A round sensor board reads a magnet that turns in front of a standing shaft. This part carries the board on the shaft's end. Heights are from that end face, positive toward the magnet.

- Shaft: 14.99 across, bore 8, two M2 threads on radius 5.75 at 100 and 260 degrees.
- A bearing starts at -2.5, with turning parts beyond radius 11. Elsewhere the turning housing leaves radius 15.4 free.
- Board: 28.4 across, back face at 4.5, centred on the shaft. Three M2 x 5 screws hold it on radius 11.7 at 60, 180 and 300 degrees, through 1 mm of board.
- The board's back carries a socket 6 wide and 3 high at angle 0, from radius 6.1 to 11.5. Its plug enters from the middle, and four cores run into the shaft's bore. They come with the plug on, 6 x 2.8, which must pass through this part. A sleeve 7.5 outside and 6.7 inside, glued into this part, then keeps the cores off the metal.
- Up to 100 C; no load but the board.
- 6,000 a year.

Centring is the task, so this is a turned part. 6061-T6 cuts cleanly, takes small threads and doesn't disturb the magnet's field.

A short skirt slips 1.7 over the shaft with 0.04 of play. It ends 0.8 short of the bearing. The disc is 28 across, which leaves at least 1.4 to the turning housing.

A plate 1.5 thick lies on the shaft's end. Two M2 screws go through it, and their uneven angles allow only one position. Their heads sit in a recess 19 across and 3 deep, below the board. A 7.5 hole in the middle passes the plug and then holds the cores' sleeve.

The outer ring rises to 4.5 and carries the board. Its three blind M2 threads are 4.6 deep, for the 4 mm of screw that comes through. At angle 0 a notch 9 wide and 3.3 deep opens the ring for the 3 mm socket.

CAD program (CadQuery, mm):

```python
"""Encoder disc. The shaft's end face is at z = 12.5 and the magnet lies toward -z: a height in the brief is 12.5 - z."""

import math
import cadquery as cq

NOSE = 0.2  # in the corners of bores
SHAFT_Z0 = 12.5
BLIND_SEAT_D = 14.99
WIRE_HOLE = 7.5
END_SCREW_R = 5.75
END_SCREWS = (100, 260)
DISC_D, DISC_Z0, DISC_PLATE_Z, DISC_RECESS_D = 28, 8, 11, 19
DISC_TOP, DISC_PLAY = 14.2, 0.04  # it is piloted on the shaft's ground end
DISC_TAP_DEPTH, DISC_DRILL_DEPTH = 4.6, 5.3
NOTCH_W, NOTCH_X, NOTCH_Z, NOTCH_CORNER = 9, 5.5, 11.3, 2.2
ENCODER_SCREW_R = 11.7
ENCODER_SCREWS = 3
ENCODER_SCREW_START = 60
ENCODER_HOLE = 2.2
M2 = (2, 0.4)


def on_circle(radius, bearings):
    return [(radius * math.cos(math.radians(b)), radius * math.sin(math.radians(b))) for b in bearings]


def drill_point(d):
    return d / 2 / math.tan(math.radians(59))


def tapped_hole(d, pitch, tap_depth, drill_depth):
    """A blind tapped hole that goes down from z = 0."""
    core = d - pitch
    return (
        cq.Workplane("XZ")
        .polyline([(0, 0), (d / 2, 0), (d / 2, -tap_depth), (core / 2, -tap_depth), (core / 2, -drill_depth), (0, -drill_depth - drill_point(core))])
        .close()
        .revolve(360, (0, 0, 0), (0, 1, 0))
    )


pilot, hole, c = (BLIND_SEAT_D + DISC_PLAY) / 2, WIRE_HOLE / 2, 0.3
board_hole = tapped_hole(*M2, DISC_TAP_DEPTH, DISC_DRILL_DEPTH).rotate((0, 0, 0), (1, 0, 0), 180).val()

disc = (
    cq.Workplane("XZ")
    .moveTo(DISC_RECESS_D / 2, DISC_Z0)
    .lineTo(DISC_D / 2, DISC_Z0)
    .lineTo(DISC_D / 2, DISC_TOP)
    .lineTo(pilot + c, DISC_TOP)
    .lineTo(pilot, DISC_TOP - c)
    .lineTo(pilot, SHAFT_Z0 + NOSE)
    .tangentArcPoint((-NOSE, -NOSE))
    .lineTo(hole, SHAFT_Z0)
    .lineTo(hole, DISC_PLATE_Z)
    .lineTo(DISC_RECESS_D / 2 - NOSE, DISC_PLATE_Z)
    .tangentArcPoint((NOSE, -NOSE))
    .close()
    .revolve(360, (0, 0, 0), (0, 1, 0))
)

# room for the board's socket
notch = (
    cq.Workplane("XY", origin=(NOTCH_X + DISC_D / 4, 0, DISC_Z0))
    .rect(DISC_D / 2, NOTCH_W)
    .extrude(NOTCH_Z - DISC_Z0)
    .edges("|Z")
    .fillet(NOTCH_CORNER)
)

board_holes = (
    cq.Workplane("XY", origin=(0, 0, DISC_Z0))
    .polarArray(ENCODER_SCREW_R, ENCODER_SCREW_START, 360, ENCODER_SCREWS)
    .eachpoint(lambda loc: board_hole.moved(loc), True)
)

end_holes = (
    cq.Workplane("XY")
    .pushPoints(on_circle(END_SCREW_R, END_SCREWS))
    .circle(ENCODER_HOLE / 2)
    .extrude(DISC_TOP)
)

result = disc.cut(notch).cut(board_holes).cut(end_holes)
```
